Wrapped ice creams of up to 250 g, up to 170 mm long, drop down a shaft in a vending machine and slide forward to a pickup space. This part is the front wall of that shaft and the roof over the pickup space. y runs back from the door faces, z up from the floor.

Two side sheets stand 190.4 mm apart and carry it. The front sill's rear face is at y 25 and its top at z 878; close the gap from there to the shaft. The shaft's rear wall is at y 586, and it needs 350 mm clear. A slide rises from y 190, z 110 to y 586, z 420.

The pickup flap hangs from a pin at y 23, z 322 and is 143 mm long. It must swing in past level and stop against this part. Hands reach in here, and frost melts. We need 100 a year.

Meltwater and hands call for a surface that neither rusts nor flakes, so this is 0.8 mm stainless 304, laser-cut and deburred, with four bends. It is welded between the side sheets.

It starts with an 18 mm lip, 3 mm behind the sill, which stiffens the front edge. A deck level with the sill runs back to y 190, where the sheet turns down as the shaft's front wall. That leaves 396 mm to the rear wall.

At z 440 the wall slopes forward over the pickup space. Square to the slide, the opening there is (440 - 110) x cos 38° = 260 mm, enough for a 170 mm pack however it lies.

The slope ends at y 40, z 330 with a 10 mm lip turned toward the door. Fingers meet a bend there instead of a cut edge. The flap comes to rest on this lip at 106 degrees, a little past level.

CAD program (CadQuery, mm):

```python
"""Chute baffle."""

import cadquery as cq

Z = cq.Vector(0, 0, 1)
TUBE = 25
SILL_Z = 878
THIN = 0.8
CHUTE_X = (-472, -280)
CHUTE_Y = (190, 586)
CUP_Y = 40
CUP_Z = (110, 330)
BAFFLE_KNEE_Z = 440
CUP_LIP = 10


def shifted(points, distance):
    """The line that runs at a distance to the left of the points."""
    spots, out = [cq.Vector(*p) for p in points], []
    runs = [(b - a).normalized() for a, b in zip(spots, spots[1:])]
    for spot, before, after in zip(spots, runs[:1] + runs, runs + runs[-1:]):
        moved = spot + (Z.cross(before) + Z.cross(after)) * (distance / (1 + before.dot(after)))
        out.append((moved.x, moved.y))
    return out


def at_bends(line):
    """Picks the edges across the sheet at the inner points of a (y, z) line."""
    bends = [cq.Vector(0, y, z) for y, z in line[1:-1]]
    return lambda edge: any((edge.Center() - bend).Length < 0.01 for bend in bends)


def length(ends):
    return ends[1] - ends[0]


BAFFLE = [(TUBE + 3, SILL_Z - 18), (TUBE + 3, SILL_Z), (CHUTE_Y[0], SILL_Z), (CHUTE_Y[0], BAFFLE_KNEE_Z), (CUP_Y, CUP_Z[1]), (CUP_Y - CUP_LIP, CUP_Z[1])]
CHUTE_W = length(CHUTE_X) - 2 * THIN

outside = BAFFLE[::-1]
inside = shifted(outside, THIN)

# Bends have an inside radius of one thickness
baffle = (
    cq.Workplane("YZ", origin=(-CHUTE_W / 2, 0, 0))
    .polyline(outside + inside[::-1])
    .close()
    .extrude(CHUTE_W)
    .edges("|X")
    .filter(at_bends(outside))
    .fillet(2 * THIN)
    .edges("|X")
    .filter(at_bends(inside))
    .fillet(THIN)
)

result = baffle
```
